- Turns a robot's turret. It sits under the inner ring of a slewing bearing and goes round with it.
- Datum: turret axis; z = 0 at the bearing's lower face.
- Bearing inner ring: bore 160, fixed outer part from 227.5 in diameter.
- The deck lies from z = -12 to 0, with a 243.5 hole round the axis.
- Pinion: 18 teeth, module 2.5, 135 from the axis, z = -37 to -14. The turret turns at a fifth of its speed.
- Twelve M10 screws on a 184 circle come down through the ring and reach 21 to 23 below its face.
- Fixed stop ears at z = -51 to -41 end the travel at ±110°, meeting something on the 184 circle. A 12 mm peg meets them with its centre 55° to either side of the pinion, which lies straight ahead (+x).
- An 11 mm cable trunk passes through the middle.
- Torque 250 N m, peak 400. Greased, under cover. 40 a year.

A fifth of an 18-tooth pinion's speed means 90 teeth, 225 on the pitch circle. The tips measure 230. The gear goes up against the ring from below, and its teeth turn 3 mm under the deck.

At the 400 N m peak the tooth force is 400 / 0.1125 = 3.6 kN. On teeth 20 wide, bending is about 3,560 / (20 × 2.5 × 0.44) = 162 MPa. Heat-treated 42CrMo4 carries that without further hardening. The ring is turned, then hobbed.

Above the teeth the body narrows to 210, which keeps it off the bearing's fixed part. A 6 mm spigot of 159.94 centres it in the ring's bore.

The twelve M10 threads run through the full 35 mm height, so the gear serves as the nut for the whole turret. Two reamed 12 mm holes on the same circle take stop pegs. A full-torque hit puts 400 / 0.092 = 4.3 kN on a peg, 11 mm below the gear, which bends it with about 280 MPa. The 140 bore passes the cables and saves weight.

CAD program (CadQuery, mm):

```python
"""Slew gear. z counts from the ground under the robot: the bearing's lower face, the brief's z = 0, lies at z = 377 here."""

import math
import cadquery as cq

SIDES = (-1, 1)  # right, left; rear, front
EDGE, LEAD = 0.5, 1  # chamfers
RUN = 0.06
FRAME_Z = 357
FRAME_T = 6
DECK_T = 12
GASKET_GAP = 2
DECK_Z = FRAME_Z + FRAME_T + GASKET_GAP
DECK_TOP = DECK_Z + DECK_T
RING = (160, 295, 35)
RING_PCD = (184, 270)
RING_BOLTS = 12
SLEW_MODULE = 2.5
SLEW_TEETH = (90, 18)
GEAR_Z = (342, 362)
SLEW_PEG = (12, 32)
PEG_ANGLE = 165
NECK_D = 210
NECK_BORE = 140


def polar(r, angle):
    return r * math.cos(math.radians(angle)), r * math.sin(math.radians(angle))


def gear_outline(plane, module, teeth, backlash):
    """Involute teeth, 20 degrees, the first on +x."""
    pitch_r = module * teeth / 2
    base, root, tip = pitch_r * math.cos(math.radians(20)), pitch_r - 1.25 * module, pitch_r + module

    def half_width(r):
        rolled = [math.tan(a) - a for a in (math.acos(base / pitch_r), math.acos(base / r))]
        return math.degrees(math.pi / 2 / teeth - backlash / 2 / pitch_r + rolled[0] - rolled[1])

    wire = plane
    for k in range(teeth):
        rise, fall = ([polar(r, 360 * k / teeth + s * half_width(r)) for r in (root, (root + tip) / 2, tip)] for s in SIDES)
        wire = wire.lineTo(*rise[0]) if k else wire.moveTo(*rise[0])
        wire = wire.threePointArc(rise[1], rise[2]).lineTo(*fall[2]).threePointArc(fall[1], fall[0])
    return wire.close()


SLEW_PEGS = [polar(RING_PCD[0] / 2, s * PEG_ANGLE) for s in SIDES]

pilot = (RING[0] - RUN) / 2

gear = gear_outline(
    cq.Workplane("XY", origin=(0, 0, GEAR_Z[0])), SLEW_MODULE, SLEW_TEETH[0], 0.15
).extrude(GEAR_Z[1] - GEAR_Z[0])

neck = (
    cq.Workplane("XY", origin=(0, 0, GEAR_Z[1]))
    .circle(NECK_D / 2)
    .extrude(DECK_TOP - GEAR_Z[1])
    .faces(">Z")
    .chamfer(EDGE)
)

spigot = (
    cq.Workplane("XY", origin=(0, 0, DECK_TOP))
    .circle(pilot)
    .extrude(6)
    .faces(">Z")
    .chamfer(LEAD)
)

result = (
    gear.union(neck)
    .union(spigot)
    .faces(">Z")
    .workplane(origin=(0, 0, 0))
    .hole(NECK_BORE)
    .faces(">Z")
    .workplane(offset=-6, origin=(0, 0, 0))
    .polarArray(RING_PCD[0] / 2, 0, 360, RING_BOLTS)
    .hole(10)
    .faces(">Z")
    .workplane(offset=-6, origin=(0, 0, 0))
    .pushPoints(SLEW_PEGS)
    .hole(SLEW_PEG[0])
)
```
